A cargo drone's soft battery, 152 mm wide, 65 mm high and 190 mm long, slides into a bay between two 2 mm metal plates whose inner faces are 68 mm apart. We need the wall that steers it on each side, 400 a year. Measured from the bay's centre line, the pack's side is at 76 mm and the cooling fins of a speed controller begin at 80.5 mm; the wall stands between them and must let air through to the fins. Each plate offers two slots for it, 2.2 mm wide with 20 mm of straight length, centred 79 mm from the bay's centre line and 55 mm either side of the wall's middle. In a hard landing on a slope the pack leans on one wall with about 100 N. The wall must not conduct or cut the pack's sleeve.

With 4.5 mm between pack and fins, a flat sheet is the obvious form. I take 2 mm phenolic laminate: it insulates beside the pack, is light, and fits the 2.2 mm slots.

The wall is 190 mm long, as long as the pack, and 68 mm high. Two 20 mm tabs at top and bottom reach through the plates and end flush with their outer faces, so closing the plates traps the wall without screws. Round reliefs beside each tab let its shoulders sit flat on the plate.

Five windows of 28 × 42 mm pass air to the controller. They leave a 13 mm rail along the top and bottom for the pack to run on, joined by 8 mm ribs. Their 6 mm corner radii suit the router. Routing needs only a cutting path, so 400 a year need no tool of their own.

Left square from the router, the edges of the windows and of the wall's ends could cut the soft pack's sleeve as it slides past. I round them to 0.5 mm, on both faces so that the wall can go in either way round. A stock rounding cutter does this on the same router, with the wall turned over for its second face.

When the pack leans on the wall with 100 N, each rail takes about 50 N, or 0.26 N/mm. Held fast by tabs 90 mm apart, a 13 × 2 mm rail (E about 7 GPa) bends by 0.26 × 90⁴ / (384 × 7000 × 8.7) = 0.7 mm, and the play in the slots adds to that. The stress is only 20 to 25 MPa, where the laminate bears some 100 MPa. But the wall stands just 0.5 mm from the fins, so in such a landing a rib comes to rest on them and the controller takes part of the push.

The part in build123d (millimetres):

```python
"""Battery guide. Its two rails guide the pack, and air passes between them to the speed controller.

Lies flat: x runs along the wall and y up, both from its middle; z runs from the pack's side toward the fins.
"""

from build123d import *

BODY_UNDER, BODY_TOP = 415, 487
PLATE = 2
PANEL = 2
BAY_FLOOR, BAY_ROOF = BODY_UNDER + PLATE, BODY_TOP - PLATE
BAY = BAY_ROOF - BAY_FLOOR
TAB_AT, TAB_LENGTH = 55, 20
WALL_LENGTH = 190
EDGE_R = 0.5  # spares the pack's sleeve


def both_sides(*points):
    return [(side * x, y) for x, y in points for side in (-1, 1)]


def panel_blank(length):
    """A wall between the plates, with two tabs into each."""
    with BuildSketch() as outline:
        RectangleRounded(length, BAY, 2)
        with Locations(*both_sides((TAB_AT, 0))):
            Rectangle(TAB_LENGTH, BAY + 2 * PLATE)
        for x in (-TAB_AT, TAB_AT):  # reliefs beside the tabs
            with Locations((x, 0)), GridLocations(TAB_LENGTH + 2.5, BAY, 2, 2):
                Circle(1.25, mode=Mode.SUBTRACT)
    return outline.sketch


with BuildPart() as guide:
    with BuildSketch():
        add(panel_blank(WALL_LENGTH))
        with GridLocations(36, 0, 5, 1):
            RectangleRounded(28, 42, 6, mode=Mode.SUBTRACT)
    extrude(amount=PANEL)
    # Upright edges of windows and ends, on both faces; the rounding runs on around their corners
    uprights = guide.edges().filter_by(Axis.Y).filter_by_position(Axis.Y, -1, 1)
    fillet(uprights, EDGE_R)

result = guide.part
```
